An electric press pushes its tool with this hollow rod. Heights are from the rod's lower end.
- Push: 70 kN along the axis, 400 mm of stroke, up to 220 mm/s.
- Top: a carrier seats on the rod's end at 562 mm, on a ring from 46 mm diameter outward. Its M60 x 2 female thread runs from 540 to 558 mm, with a 63 mm bore for 8 mm below that.
- Bottom: a stud with an M48 x 2 male thread, 52 mm long, and a 62 mm collar that seats on the end.
- Outside: a 63 mm bronze bush and a polyurethane wiper.
- Inside: a 39 mm screw, with a 44.5 mm plastic disc at its tip that runs between 122 and 562 mm and needs a smooth bore.
- Workshop dust, 0 to 50 °C. Make 300 a year.

The rod needs a hard, smooth outside for bush and wiper and a clear bore for the screw. Precision tube in C45 has the bore already; the ends are turned and threaded, the outside ground and hard chromed. It is sized 62.88 mm before plating, and the chrome takes half of the play to the 63 mm bush.

With a 45 mm bore, the thinnest section is the 57 mm relief beside the upper thread: 961 mm², so 73 MPa at full force. Treated as a 562 mm column with one end free, the tube has an Euler load of about 930 kN. That would put 613 MPa on its full section of 1515 mm², and normalised C45 yields at about 340 MPa. So the limit is not elastic buckling but yield in the relief, at about 330 kN, 4.7 times the full force.

The shoulder under the M60 thread stays 1 mm clear of the carrier. The end face therefore seats first and takes the push, while the thread only clamps. At the bottom, the M48 thread ends in a 4 mm relief, and the smooth bore starts at 56 mm, well below the disc's lowest position.

The model, in FreeCAD:

```python
"""Ram."""

import math
import FreeCAD as App
import Part
from FreeCAD import Vector

overtravel = 10  # two turns of the screw from each end of the stroke to its buffer
lead_in = 0.6
disc_t, gap_t, sensor_t = 15, 8, 53
front_l = 96
barrel_l = 517
buffer_t = 6
ram_d, ram_bore, ram_play = 63, 45, 0.12  # half of the play is taken by the chrome
ram_out = 3  # below the mounting face
ram_thread = 60
ram_thread_l = 23
relief_w = 4
stud_thread, stud_thread_l = 48, 52
carrier_floor = 14
retainer_t = 10
nut_l = 90
z_sensor = disc_t + gap_t
z_front = z_sensor + sensor_t
z_barrel = z_front + front_l
z_plate = z_barrel + barrel_l
z_retainer = z_plate - buffer_t - overtravel - retainer_t
z_nut = z_retainer - nut_l
z_carrier = z_nut - carrier_floor
ram_l = z_carrier + ram_out


def broken(points):
    """An outline of (r, z); a third number chamfers that corner."""
    out = []
    for k, p in enumerate(points):
        if len(p) == 2:
            out.append(p)
            continue
        for q in (points[k - 1], points[(k + 1) % len(points)]):
            share = p[2] / math.dist(p[:2], q[:2])
            out.append((p[0] + (q[0] - p[0]) * share, p[1] + (q[1] - p[1]) * share))
    return out


def half_section(points):
    outline = [Vector(r, 0, z) for r, z in broken(points)]
    return Part.Face(Part.makePolygon(outline + outline[:1]))


ram_r = (ram_d - ram_play) / 2
ram_profile = [(ram_r, 0, 1.5), (ram_r, ram_l - ram_thread_l, lead_in), (ram_thread / 2 - 1.5, ram_l - ram_thread_l), (ram_thread / 2 - 1.5, ram_l - ram_thread_l + relief_w),
               (ram_thread / 2, ram_l - ram_thread_l + relief_w), (ram_thread / 2, ram_l, 1.2), (ram_bore / 2, ram_l, 1),
               (ram_bore / 2, stud_thread_l + relief_w), (stud_thread / 2 + 0.3, stud_thread_l + relief_w), (stud_thread / 2 + 0.3, stud_thread_l),
               (stud_thread / 2, stud_thread_l), (stud_thread / 2, 0)]

result = half_section(ram_profile).revolve(Vector(0, 0, 0), Vector(0, 0, 1), 360)
Part.show(result)
```
